- Worm wheel that takes the rotary feed from a gear shaper's crank shaft: one turn for 20 strokes.
- The worm is on the crank shaft: hardened steel, right-handed, two starts, module 3, 90 mm pitch diameter. It turns at up to 444 rev/min.
- The wheel stands on an upright shaft, 24.96 mm in diameter, whose axis passes 105 mm from the worm's.
- Datum: height of the worm's axis. Bush flanges face each other on the upright shaft at −46.1 and +26.1 mm. The wheel must hold the shaft's height between them, with 0.2 mm of play.
- Torque on the upright shaft: about 45 N m, estimated and to be tested.
- Closed, oily column; 10,000 hours.
- 40 a year.

Two starts and one turn in 20 need 40 teeth. At module 3 the pitch circle is 120 mm, and (90 + 120)/2 gives the 105 mm between the axes. The teeth are 24 mm wide and lean at the worm's lead angle, atan(6/90) = 3.8°.

The worm's thread rubs along them at π × 0.09 × 444/60 = 2.1 m/s. Against hardened steel I use phosphor bronze, which runs in and wears before the worm does.

The wheel also locates its shaft. Its 42 mm hub is 72 mm long and fills the 72.2 mm between the flanges. The worm's axis is not midway between these, so the hub reaches 46 mm down and 26 mm up from the middle of the teeth.

The longer lower end has room for a 6 mm cross pin, 30 mm below the middle. At 45 N m it carries 45/0.025 = 1.8 kN on each side, 64 N/mm² in shear.

The blank is turned in one piece with its hub, hobbed and cross-drilled.

Teeth that are straight along their slant touch the round worm only at a spot. At 45 N m a flank takes 45/0.06/cos 20° = 0.8 kN; on a spot of about 2.6 × 0.75 mm this peaks near 790 N/mm², and phosphor bronze lasts at about 400. So the teeth wrap round the worm and touch it along a line across their face. With a contact modulus of 81,000 N/mm² for steel on bronze, and a flank radius of 60 × sin 20° = 20.5 mm, the peak is √(800 × 81,000/(π × 24 × 20.5)) = 205 N/mm², or 290 while only half the face bears.

The hob has the worm's own form, 90 mm in pitch diameter with two starts, and is fed straight in to 105 mm between the axes.

CAD program (build123d, mm):

```python
"""Feed wheel."""

import math
from functools import cache
from build123d import *

LEFT, RIGHT, FRONT, BACK, DOWN, UP = (Vector(v) for v in ((-1, 0, 0), (1, 0, 0), (0, -1, 0), (0, 1, 0), (0, 0, -1), (0, 0, 1)))
ADD = Mode.ADD
CUT = Mode.SUBTRACT
CENTRE = (0, 0)


def both(half, middle=0):
    return middle - half, middle + half


def polar(r, degrees):
    return r * math.cos(math.radians(degrees)), r * math.sin(math.radians(degrees))


PIN_FIT = 0.02
PRESSURE = math.radians(20)
BACKLASH = 0.05
PIN_D = 6
WORM_MODULE = 3
MAIN_Z = 1200
TRAIN_D = 25
BUSH_FLANGE = 4
MITRE_HUB = 42
FEED_WORM = (90, 2)
FEED_TEETH = 40
FEED_LUGS = (1150, 1230)
FEED_WHEEL_PIN = -30
FEED_WHEEL_W = 24


def plane_of(axis, at):
    """The plane across an axis; its two coordinates are the other axes in the order x, y, z."""
    return {"x": Plane.YZ.offset(at), "y": Plane.XZ.offset(-at), "z": Plane.XY.offset(at)}[axis]


def pull(sketch, axis, span, mode):
    way = {"x": RIGHT, "y": BACK, "z": UP}[axis]
    extrude(plane_of(axis, min(span)) * sketch, amount=max(span) - min(span), dir=way, mode=mode)


def boss(axis, at, d, span, mode=ADD):
    """Rounds of diameter d along the axis, at one place or a list of places."""
    with BuildSketch() as s:
        with Locations(*(at if isinstance(at, list) else [at])):
            Circle(d / 2)
    pull(s.sketch, axis, span, mode)


def bore(axis, at, d, span):
    boss(axis, at, d, span, CUT)


def outline(corners):
    """A face from corners (u, v) or (u, v, radius)."""
    points = [c[:2] for c in corners]
    if sum(a[0] * b[1] - b[0] * a[1] for a, b in zip(points, points[1:] + points[:1])) < 0:
        points.reverse()
    with BuildSketch() as s:
        Polygon(*points, align=None)
        for u, v, r in (c for c in corners if len(c) > 2):
            fillet(s.vertices().sort_by_distance((u, v, 0))[0], r)
    return s.sketch


def turned(corners, mode=ADD):
    """A body of revolution about z from corners (radius, z)."""
    revolve(Plane.XZ * outline(corners), Axis.Z, mode=mode)


def stepped(start, steps, hole=0, lead=1):
    """A turned piece along z: each step is (diameter, z at its end); both ends have a lead-in."""
    rim, z = [], start
    for d, end in steps:
        rim += [(d / 2, z), (d / 2, end)]
        z = end
    if lead:
        (first, _), (last, _) = rim[0], rim[-1]
        rim = [(first - lead, start), (first, start + lead), *rim[1:-1], (last, z - lead), (last - lead, z)]
    turned([(hole / 2, start), *rim, (hole / 2, z)])


def hobbed_flank(teeth, worm, side, h, radius):
    """The angle from the middle of a gap to its flank, at a radius and a height h on the wheel: the farthest that the hob's flank sweeps."""
    (d, starts), m, reach = worm, WORM_MODULE, []
    pitch_r = m * teeth / 2
    for turn in (PRESSURE * k / 200 for k in range(-200, 201)):
        u = d / 2 + pitch_r - radius * math.cos(turn)
        half = (math.pi / 2 + BACKLASH) * m / 2 - (math.hypot(u, h) - d / 2) * math.tan(PRESSURE)
        along = m * starts / 2 * math.atan2(h, u) + side * half
        reach.append(side * (turn - (radius * math.sin(turn) - along) / pitch_r))
    return side * max(reach)


def wheel_teeth(teeth, width, worm):
    """Right-hand teeth of a worm wheel, about z = 0, with one on +x. A hob of the form of its worm (pitch diameter, starts) wraps them round the worm."""
    m, r, sections = WORM_MODULE, worm[0] / 2, []
    for h in (k * (width / 2 + 0.5) / 4 for k in range(-4, 5)):
        root, rim = r + m * teeth / 2 - math.sqrt((r + 1.25 * m) ** 2 - h ** 2), m * (teeth + 2.4) / 2
        radii = [root + (rim - root) * k / 4 for k in range(5)]
        rise, fall = ([(*polar(radius, 180 / teeth + math.degrees(hobbed_flank(teeth, worm, side, h, radius))), h) for radius in radii]
                      for side in (-1, 1))
        sections.append(Wire([Edge.make_spline(rise, parameters=[0, 1, 2, 3, 4]), Edge.make_line(rise[-1], fall[-1]),
                              Edge.make_spline(fall[::-1], parameters=[0, 1, 2, 3, 4]), Edge.make_line(fall[0], rise[0])]))
    boss("z", CENTRE, m * (teeth + 2), both(width / 2))
    with PolarLocations(0, teeth):
        add(Solid.make_loft(sections), mode=CUT)


def cross_holes(*holes):
    """Reamed pin holes through a shaft along z: each is (axis, z)."""
    for axis, z in holes:
        bore(axis, (0, z), PIN_D - PIN_FIT, both(60))


@cache
def make_feed_wheel():
    with BuildPart() as p:
        wheel_teeth(FEED_TEETH, FEED_WHEEL_W, FEED_WORM)
        stepped(FEED_LUGS[0] + BUSH_FLANGE - MAIN_Z, [(MITRE_HUB, FEED_LUGS[1] - BUSH_FLANGE - MAIN_Z)])
        bore("z", CENTRE, TRAIN_D, both(50))
        cross_holes(("y", FEED_WHEEL_PIN))
    return p.part


result = make_feed_wheel()
```
